- Keeps spray and dust from passing through a cable tunnel in a drone's folding hinge.
- The tunnel is 25 mm high. It is 24 mm wide at mid-height and 22.7 mm at top and bottom, and stays straight for 10 mm.
- It is parted at mid-height: the two halves of the hinge's root close on this part, which is glued to one of them.
- Through the tunnel's middle run two 3.5 mm power leads and a 1.8 mm signal lead, twisted together in a braided sleeve.
- The leads arrive with their plug fitted, 15.6 × 8.2 mm, which must go through after this part is in place.
- The leads move a little when the arm folds.
- No load but vibration. Outdoors and wet.
- 12,000 a year.

The seal has to fill a tapered opening, close on an uneven bundle of three leads and still let a plug through. Soft closed-cell foam does all three without a precise fit, and it doesn't soak up water.

The block is 26 × 28 mm, so the tunnel squeezes it by at least 2 mm in width and 3 mm in height. At 8 mm thick it stays within the straight part. The 8 mm hole just takes the leads side by side; the squeeze closes the foam round them. It can't close the braided sleeve or the grooves between the leads, through which spray would creep past the foam. The sleeve must therefore stop 5 mm short of the foam on either side, and an adhesive-lined shrink tube, 30 mm long, must cover the bare leads and the sleeve's ends. Its adhesive fills the grooves. With a 1 mm wall it is about 25 mm in girth, as much as the hole before the squeeze, so the foam presses on it all round. For the plug the hole must stretch to nearly twice its girth, which is to be tested.

Everything is a straight cut through sheet, so a steel-rule die makes it in one stroke. The corners have a 2 mm radius.

The model, in FreeCAD:

```python
"""Hinge grommet."""

import FreeCAD as App
import Part
from FreeCAD import Vector

BUNG, BUNG_R, BUNG_T, BUNG_BORE = (26, 28), 2, 8, 8


def make_hinge_grommet():
    """Closed-cell foam that shuts the root's tunnel round the harness."""
    w, h = BUNG
    block = Part.makeBox(w, h, BUNG_T, Vector(-w / 2, -h / 2, 0))
    uprights = [e for e in block.Edges if e.BoundBox.ZLength > BUNG_T / 2]
    bung = block.makeFillet(BUNG_R, uprights)
    return bung.cut(Part.makeCylinder(BUNG_BORE / 2, BUNG_T))


result = make_hinge_grommet()
Part.show(result)
```
